On the back of a scanning robot's mast sits a small motion sensor. It needs a cover against knocks and dust, which can be taken off without disturbing the sensor.

Datum: a point in the middle of the mast's rear face, which is flat for 64 mm of its width.

- Sensor: 28 x 28 mm and 15 mm high, centred 6 mm above the datum. Its mounting flange is 46 mm wide.
- Cable: it comes out of the mast 18 mm below the datum, through a rubber grommet 18 mm across.
- The mast has M3 threads 36 mm above and 36 mm below the datum.
- Lidars and their cables pass at both sides: stay within 60 mm of the middle.
- The cover touches neither sensor nor cable, and carries no load but a hand's knock.
- It is in plain view and is painted. Indoor use.
- 20 a year.

The cover is a thin cup that stands on the mast and leaves the sensor alone. The grommet's lower edge, 18 + 9 = 27 mm under the datum, sets the height. With 2.4 mm walls, an outside of 60 mm leaves 27.6 mm. The width of 62 mm gives 57 mm inside, 5 mm clear of the flange at each side. The pod stands 88 mm out from the mast.

Two ears, 3 mm thick, reach above and below the body to the M3 threads. The screws stay outside the cup, so it comes off without touching the sensor's own fixing.

It is printed in ABS on its open mouth, which makes the face against the mast flat; the closed end needs supports. The upright corners are rounded to 22 mm and the end's edge to 20 mm, which leaves no sharp corner to catch a sleeve, and is easy to fill, sand and paint.

CAD program (OpenSCAD, mm):

```openscad
// IMU pod. Covers the inertial unit on the back of the mast.
//
// Its origin is the datum on the mast's rear face: y points up the mast, and z out from it.

$fn = 96;
eps = 0.01;

CLEAR = [[3, 3.4], [4, 4.5], [5, 5.5], [6, 6.6], [8, 9.0]];
SIDES = [1, -1];  // above the datum, then below it
POD_W = 62;
POD_H = 60;
POD_L = 88;
POD_R = 22;
POD_WALL = 2.4;
POD_EAR = 3;
POD_SCREWS = [for (s = SIDES) [0, s * 36]];

module holes(z, spots, d, depth) {
    for (p = spots)
        translate([p[0], p[1], z - depth - eps])
            cylinder(d = d, h = depth + 2 * eps);
}

// A post of radius r, its top edge rounded by f
module post(r, l, f) {
    rotate_extrude()
        polygon(concat(
            [[0, 0], [r, 0]],
            [for (i = [0 : $fn / 4])
                let (a = i * 360 / $fn)
                [r - f + f * cos(a), l - f + f * sin(a)]],
            [[0, l]]
        ));
}

// A block with upright edges of radius r, its top edge rounded by f
module pod(w, h, l, r, f) {
    hull()
        for (x = SIDES, y = SIDES)
            translate([x * (w / 2 - r), y * (h / 2 - r), 0])
                post(r, l, f);
}

module room() {
    translate([0, 0, -eps])
        pod(POD_W - 2 * POD_WALL, POD_H - 2 * POD_WALL, POD_L - POD_WALL + eps,
            POD_R - POD_WALL, POD_R - POD_WALL - 2);
}

difference() {
    union() {
        pod(POD_W, POD_H, POD_L, POD_R, POD_R - 2);
        linear_extrude(POD_EAR)
            hull()
                for (p = POD_SCREWS)
                    translate(p) circle(d = 12);
    }
    room();
    holes(POD_EAR, POD_SCREWS, lookup(3, CLEAR), POD_EAR);
}
```
